- Rear cover of a robot car's wooden canopy, with a lit pane let into it. One per car, 300 cars a year.
- Datum: the ridge line at the roof's underside, on the centreline. The roof falls rearward at 10.5°. Distances behind the ridge are measured level.
- Upright ribs: one at the ridge, and two with tabs 12.5 x 3 mm, 53.5 mm behind at y ±32 and 116.5 mm behind at y ±38.
- Sides: top outer edges run from y ±42 at the ridge to ±55 at their ends, 138 mm behind. They are glued from inside.
- Pane: 38 x 38 x 3 mm, centred 28.5 mm behind, flush with the roof, on a frame fixed underneath.
- A hand may press with 30 N anywhere on the centreline.

A flush 3 mm pane calls for a 3 mm sheet, so the roof is plywood, laser-cut, with a 38.25 mm square opening.

The outline is a plain taper, from y = ±43 at the ridge to ±54 at the tail, 143 mm down the slope. It follows the sides' top edges to within about 1.2 mm and overhangs their rear ends slightly.

Upright tabs pass through a sloping sheet here, so their slots are 3.9 mm wide: 3/cos 10.5° + 3 tan 10.5° + 0.25 mm of play. At 12.4 mm long they grip sprung tabs.

The opening makes the weakest section, as only about 26 mm of wood is left at either side of it. If the pane's frame adds nothing, 30 N midway between the first two ribs gives 30 x 54 / 4 over 52 mm of sheet, or 5 MPa.

CAD program (CadQuery, mm):

```python
"""Roof. x runs back from the ridge, down the slope; z = 0 is the sheet's middle plane, half its thickness above the underside.

RIDGE_X, SKYLIGHT_X and the first figure of each rib are level distances forward of the middle between the car's axles.
"""

from math import cos, radians, tan
import cadquery as cq

PLY = 3  # set to the measured sheet: every slot follows it
CUT_PLAY = 0.25  # between two cut pieces
TAB = 12.5
FINGER_GRIP = 0.1  # a slot squeezes the two fingers by this, with about 6 N each, so that a panel stays where it is pushed
SLOT_L = TAB - FINGER_GRIP
ROOF_SLOPE = 10.5
RIDGE_X = 23
RIDGE_Y = 43
ROOF_L, ROOF_TAIL_Y = 143, 54
SKYLIGHT, SKYLIGHT_X = 38, -5.5
SHORT_TAB = 6
RIBS = {"dash": (90.5, 6, SHORT_TAB, 19), "ridge": (22.5, 18.3, TAB, None), "cabin": (-30.5, 11.4, TAB, 32), "tail": (-93.5, 5, SHORT_TAB, 38)}


def mirrored(half):
    """A closed outline from its half on the +y side."""
    return half + [(x, -y) for x, y in reversed(half) if y]


def along_slope(x, slope):
    """How far x lies from the ridge in the middle plane of a sloping panel."""
    return abs(x - RIDGE_X) / cos(radians(slope)) - PLY / 2 * tan(radians(slope))


def sloping_slot(slope):
    """Width of a slot that takes an upright rib."""
    return round(PLY / cos(radians(slope)) + PLY * tan(radians(slope)) + CUT_PLAY, 1)


slots = [
    (along_slope(x, ROOF_SLOPE), side * tab_y)
    for x, _, _, tab_y in (RIBS["cabin"], RIBS["tail"])
    for side in (-1, 1)
]

roof = (
    cq.Workplane("XY")
    .polyline(mirrored([(ROOF_L, ROOF_TAIL_Y), (0, RIDGE_Y)]))
    .close()
    .pushPoints(slots)
    .rect(sloping_slot(ROOF_SLOPE), SLOT_L)
    .pushPoints([(along_slope(SKYLIGHT_X, ROOF_SLOPE), 0)])
    .rect(SKYLIGHT + CUT_PLAY, SKYLIGHT + CUT_PLAY)
    .extrude(PLY / 2, both=True)
)

result = roof
```
